Design the back cover of a door-mounted controller. It shields a live board, takes a 100 N palm, and must come off for repair undamaged. Flame class V-0; 20,000 a year.

Datum: centre of the board's rear face, z rearward.
- It rests on the tray's end walls at z 4, flush with their outer faces at y ±92.3, which lean in 1°. These walls rise to z 10.5 within x ±48.5. Within x ±32.5 they rise to z 23.5 at the -y end and z 13 at the +y end. Their inner faces are at y ±90.2 at z 4 and lean out 1° towards the rear.
- Four spring hooks at x ±40.5, 7.5 wide: undersides z 22.2, tips y ±91.5, tops z 25.1, with ramps 34° from the z axis.
- Terminal headers start at x ±58.2. Above z 12 their plugs start at x ±55.8 and reach z 29.
- Upright USB socket 12 x 10.6 at (0, 80.5), mouth at z 16.
- A later network jack needs about 17 x 16 at (0, 63.5).
- Three current transformers at x 33, y 24, 48 and 72, reach z 19.1.

Nothing may pass z 34.

The cover has to fit between two rows of plugs and open again undamaged. ABS V0 gives the flame class, and every slot and notch lies along the pull, so the mould needs no slides.

It is 114 mm wide beside the headers and steps in to 108 mm beside the wider plugs. The top is at z 29, level with the plugs. Under the palm each side wall carries 50 N over 185 mm. Taken as a plain 25 x 2 mm beam, it sees about 11 MPa. The roof bends more: 100 N spread over 80 mm of its 104 mm span puts 1600 N mm on a strip taken as 100 mm wide and 2 mm thick. That is about 24 MPa, against some 40 MPa at yield. The roof also sags. At a modulus of 2300 MPa the same strip goes down about 12 mm in the middle and 8 mm at x 28, where the transformers begin, and that uses up the 7.9 mm above them. The end walls help to carry the real roof, so it should sag less, but whether it stays clear of the transformers is still to be tested.

Each hook catches a sill 1.2 mm thick. Above it, a slotted tongue has a wedge on its underside. The hook must move 0.7 mm plus 0.15 mm of gap, so on the 34° ramp the tongue goes down 1.3 mm, a strain still to be tested.

A recess 30 mm wide brings the cover's face level with the USB mouth. The jack's opening is closed by a knockout on four bridges, 1 to 1.2 mm thick. Two stays at each end back the tray's tall walls.

CAD program (CadQuery, mm):

```python
"""Rear cover. Here z 0 lies 16 mm in front of the board's rear face, so the brief's z is this z less 16."""

from math import radians, tan
import cadquery as cq

DRAFT = 1
SLOPE = tan(radians(DRAFT))
PLAY = 0.2  # between moulded faces
SIDES = (-1, 1)
LENGTH, WIDTH, DEPTH = 209, 166, 45
FLANGE_Z = 11
TRAY_L = 185
RIM_Z = 20
RIM_R = 0.5
WALL = 2.5
STEP_X, STEP_Z, CREST_X = 48.5, 26.5, 32.5  # stepped seam in the end walls
CREST_Z = {-1: 39.5, 1: 29}  # lower under the port recess
LATCH_X = 40.5
BARB = 0.7
SILL_Z = 38
LATCH_TOP = 41.1
RAMP_Z, RAMP_ANGLE = 38.7, 34  # the hook's ramp leads the cover in, and its tongue frees it there
COVER_W, SKIRT_W, COVER_WALL, COVER_R = 108, 114, 2, 2.5
SHOULDER_Z, SHOULDER_H = 23.5, 2.5
RECESS_W, RECESS_Y, RECESS_Z, RECESS_R = 30, 46.5, 32, 5
SLOT_W, NOTCH_W, SILL_T = 1, 8.2, 1.2
STAY_X, STAY_T, STAY_L, STAY_LAP = 10, 1.3, 5, 3
LEAD_W, LEAD_H = 1.5, 2.6  # lead-ins on stays and skirts
TONGUE_ROOT, TONGUE_Y, TONGUE_W, TONGUE_END = 26.5, 83.7, 3.8, 90.7
CAM_W, CAM_GAP = 4, 0.15  # a wedge under each tongue's tip
USB_Y = 80.5
USB_W = 12
USB_L = 10.6
BLANK_Y, BLANK_W, BLANK_L = 63.5, 15.5, 14.4  # knockout for an 8P8C jack
BOARD_TOP = 16


def end_y(z):
    """The drafted outer face of the end walls, which tray and cover share."""
    return TRAY_L / 2 - (z - FLANGE_Z) * SLOPE


def ramp_y(z):
    return end_y(SILL_Z) - SILL_T + BARB - (z - RAMP_Z) * tan(radians(RAMP_ANGLE))


def seam_outline(end, gap=0):
    """What stands above the rim in one end wall of the tray."""
    half = [(STEP_X + 4, RIM_Z - 1), (STEP_X + 4, RIM_Z), (STEP_X + 0.3 + gap, RIM_Z), (STEP_X - 0.3 + gap, STEP_Z + gap),
            (CREST_X + 0.3 + gap, STEP_Z + gap), (CREST_X - 0.5 + gap, CREST_Z[end] + gap)]
    outline = cq.Sketch().polygon([*half, *[(-x, z) for x, z in reversed(half)], half[0]])
    radii = (2, 2, 2.5, 3.5) if end < 0 else (2, 2, 1, 1)
    for (x, z), radius in zip(half[2:], radii):
        corners = cq.NearestToPointSelector((x, z, 0)) + cq.NearestToPointSelector((-x, z, 0))
        outline = outline.reset().vertices(corners).fillet(radius)
    return outline.reset()


def cover_form(inset=0):
    """The solid shape of the cover above the rim, or of the room inside it."""
    skirt, side, top = SKIRT_W / 2 - inset, COVER_W / 2 - inset, DEPTH - inset
    low = SHOULDER_Z - inset / 2
    high = low + SHOULDER_H
    half = [(skirt, RIM_Z), (skirt - (low - RIM_Z) * SLOPE, low), (side, high), (side - (top - high) * SLOPE, top)]
    mouth = cq.Sketch().rect(RECESS_W + 2 * inset, LENGTH / 2).vertices().fillet(RECESS_R + inset).reset()
    recess = (
        cq.Workplane("XY")
        .placeSketch(mouth)
        .extrude(DEPTH - RECESS_Z + inset, taper=2 * DRAFT)
        .rotate((0, 0, 0), (1, 0, 0), 180)
        .translate((0, RECESS_Y - inset + LENGTH / 4, DEPTH))
        .faces("<Z").edges().fillet(COVER_R + inset)
    )
    ends = (
        cq.Workplane("YZ").workplane(offset=-WIDTH / 2)
        .polyline([(end_y(RIM_Z) - inset, RIM_Z), (end_y(RIM_Z + DEPTH) - inset, RIM_Z + DEPTH),
                   (inset - end_y(RIM_Z + DEPTH), RIM_Z + DEPTH), (inset - end_y(RIM_Z), RIM_Z)])
        .close().extrude(WIDTH)
    )

    def is_rounded(edge):
        """Edges of the end faces, and the brim of the recess."""
        c = edge.Center()
        return (abs(c.y) > TONGUE_END - inset and c.z > RIM_Z + 0.1) or (c.z > top - 0.001 and abs(c.x) < RECESS_W)

    form = (
        cq.Workplane("XZ").workplane(offset=-LENGTH / 2)
        .polyline([*half, *[(-x, z) for x, z in reversed(half)]])
        .close().extrude(LENGTH)
        .edges("|Y").filter(lambda e: e.Center().z > RIM_Z + 1).fillet(COVER_R - inset / 2)
        .intersect(ends)
        .cut(recess)
        .edges().filter(is_rounded).fillet(0.8 if inset else COVER_WALL)
    )
    if inset:  # channels in which the latch arms run
        channels = (
            cq.Workplane("XY", origin=(0, 0, RIM_Z))
            .rarray(2 * LATCH_X, 1, 2, 1)
            .rect(NOTCH_W + 2, 2 * (end_y(RIM_Z) - SILL_T))
            .extrude(top - RIM_Z, taper=DRAFT)
        )
        form = form.union(channels)
    return form


def tongue_slot():
    """The slot that frees one L-shaped tongue over its latch."""
    left, right, inner = LATCH_X - NOTCH_W / 2, LATCH_X + NOTCH_W / 2, TONGUE_Y - SLOT_W
    outer = TONGUE_Y + TONGUE_W + SLOT_W
    banks = []
    for s, end in ((0, TRAY_L / 2), (SLOT_W, TONGUE_END)):
        corner = 2.5 - 0.6 * s
        banks.append([(TONGUE_ROOT, inner + s), (right - s - corner, inner + s), (right - s, inner + s + corner), (right - s, end),
                      (left + s, end), (left + s, outer - s), (TONGUE_ROOT, outer - s)])
    return (
        cq.Workplane("XY", origin=(0, 0, DEPTH - COVER_WALL))
        .polyline([*banks[0], *reversed(banks[1])])
        .close().extrude(COVER_WALL)
        .edges("|Z").filter(lambda e: abs(e.Center().y - TONGUE_END) < 0.01).fillet(1)
    )


def hanging_rib(thick, length, height):
    """A drafted rib with a lead-in at both lower corners."""
    y = length / 2 - (height - LEAD_H) * SLOPE
    half = [(length / 2, 0), (y, LEAD_H - height), (y - LEAD_W, -height)]
    foot = thick / 2 - height * SLOPE
    section = (
        cq.Workplane("XZ").workplane(offset=-length)
        .polyline([(-thick / 2, 0), (-foot, -height), (foot, -height), (thick / 2, 0)])
        .close().extrude(2 * length)
    )
    return (
        cq.Workplane("YZ").workplane(offset=-thick)
        .polyline([*[(-y, z) for y, z in half], *reversed(half)])
        .close().extrude(2 * thick)
        .intersect(section)
    )


def tongue_cam():
    """Pressed down with its tongue, it slides on the hook's ramp and pushes the hook off the sill."""
    roof = DEPTH - COVER_WALL
    return (
        cq.Workplane("YZ").workplane(offset=-CAM_W / 2)
        .polyline([(ramp_y(LATCH_TOP) + CAM_GAP, LATCH_TOP), (TONGUE_END, LATCH_TOP), (TONGUE_END, roof), (ramp_y(roof) + CAM_GAP, roof)])
        .close().extrude(CAM_W)
    )


cover = cover_form().cut(cover_form(COVER_WALL))
for end in SIDES:
    cover = cover.cut(cq.Workplane("XZ").placeSketch(seam_outline(end, PLAY)).extrude(-end * LENGTH))

# Skirts that end just over the board
for s in SIDES:
    skirt = hanging_rib(COVER_WALL, TRAY_L - 2 * WALL - PLAY, RIM_Z - BOARD_TOP - PLAY)
    cover = cover.union(skirt.translate((s * (SKIRT_W - COVER_WALL) / 2, 0, RIM_Z)))

# Stays that back the tray's tall end walls
for end, roof in zip(SIDES, (DEPTH - COVER_WALL, RECESS_Z - COVER_WALL)):
    lap = CREST_Z[end] - STAY_LAP
    wall = TRAY_L / 2 - WALL + (roof - FLANGE_Z) * SLOPE
    stay = hanging_rib(STAY_T, STAY_L, roof - lap + LEAD_H)
    for s in SIDES:
        cover = cover.union(stay.translate((s * STAY_X, end * (wall - PLAY - STAY_L / 2), roof)))

# Four tongues, and the notches on whose sills the hooks catch
slots = tongue_slot().mirror("YZ", union=True).mirror("XZ", union=True)
notches = (
    cq.Workplane("XZ", origin=(LATCH_X, LENGTH, 0))
    .polyline([(0.1 - NOTCH_W / 2, SILL_Z), (NOTCH_W / 2 - 0.1, SILL_Z),
               (NOTCH_W / 2, DEPTH - COVER_WALL), (-NOTCH_W / 2, DEPTH - COVER_WALL)])
    .close().extrude(2 * LENGTH)
    .mirror("YZ", union=True)
)
cover = (
    cover.cut(slots).cut(notches)
    .edges("|X")
    .filter(lambda e: abs(abs(e.Center().y) - TONGUE_END) < 0.01 and e.Center().z > DEPTH - 1)
    .fillet(RIM_R)
)
cams = tongue_cam().translate((LATCH_X, 0, 0)).mirror("YZ", union=True).mirror("XZ", union=True)
cover = cover.union(cams)

# USB opening, and the knockout on four bridges
usb = cq.Workplane("XY", origin=(0, USB_Y, RECESS_Z - COVER_WALL)).rect(USB_W + 1, USB_L + 1).extrude(COVER_WALL)
blank = cq.Workplane("XY", origin=(0, BLANK_Y, RECESS_Z - COVER_WALL))
opening = blank.rect(BLANK_W + 2 * SLOT_W, BLANK_L + 2 * SLOT_W).extrude(COVER_WALL)
knockout = (
    blank.rect(BLANK_W, BLANK_L).extrude(COVER_WALL)
    .edges("|Z").fillet(1.5)
    .union(blank.rect(BLANK_W + 2 * SLOT_W, 2.5).extrude(COVER_WALL * 0.6))
    .union(blank.rect(4, BLANK_L + 2 * SLOT_W).extrude(COVER_WALL / 2))  # keeps it from tipping under a finger
)
cover = cover.cut(usb).cut(opening).union(knockout)

result = cover
```
